An air cylinder opens and shuts a sewage valve. Its barrel is held between two caps, and the piston runs in it.

- Piston: 33 mm long, for a 100 mm bore, with a stroke of 110 mm. It lands on the caps' spigots.
- Spigots: 99.9 mm diameter, entering 8 mm at each end. Each has an O-ring between 2.5 and 6.5 mm from the barrel's end.
- Before they enter, the O-rings of caps and piston stand up to 101.4 mm across.
- Four 7.14 mm tie rods on an 84 mm square pass outside and clamp the barrel endwise with 30 kN.
- Air: 9 bar, proof test 13.5 bar.
- Life: 20 strokes a day for ten years.
- The cylinder is hosed down, and one fitter lifts the whole valve, so mass counts.
- 1,500 a year.

Length follows from the parts inside: two spigots of 8 mm, 33 mm of piston and 110 mm of stroke make 159 mm.

I chose drawn 6063-T6 tube, sawn and faced. At 106 mm outside it weighs about 0.42 kg, where steel of the same size would weigh 1.2 kg. The bore is honed for the seals. Anodising gives it a hard surface for some 73,000 strokes and protects it from hosing.

The 3 mm wall is lightly loaded by air: at proof pressure 1.35 × 100 / (2 × 3) is 22.5 MPa. The clamping asks more. At the chamfered ends 30 kN bears on about 685 mm², or 44 MPa, still well below yield. The tie rods clear the outside by 2.8 mm.

Both mouths open to 101.8 mm, wider than any O-ring before it enters, so the edge cannot shave the rubber. The chamfer is 2.2 mm long and ends before the cap's O-ring, which therefore seals on the full bore.

The part in OpenSCAD (millimetres):

```openscad
// Barrel.

$fn = 192;

BORE = 100;
STROKE = 110;
BARREL_D = 106;
SPIGOT_H = 8;
LEAD_IN = [0.9, 2.2];
PISTON_H = 33;
BARREL_L = 2 * SPIGOT_H + PISTON_H + STROKE;

// A solid of revolution about z through [diameter, z] points.
module turned(points) {
    rotate_extrude()
        polygon([for (p = points) [p[0] / 2, p[1]]]);
}

mouth = BORE + 2 * LEAD_IN[0];
lead = LEAD_IN[1];

module barrel() {
    turned([
        [mouth, 0],
        [BARREL_D, 0],
        [BARREL_D, BARREL_L],
        [mouth, BARREL_L],
        [BORE, BARREL_L - lead],
        [BORE, lead]
    ]);
}

barrel();
```
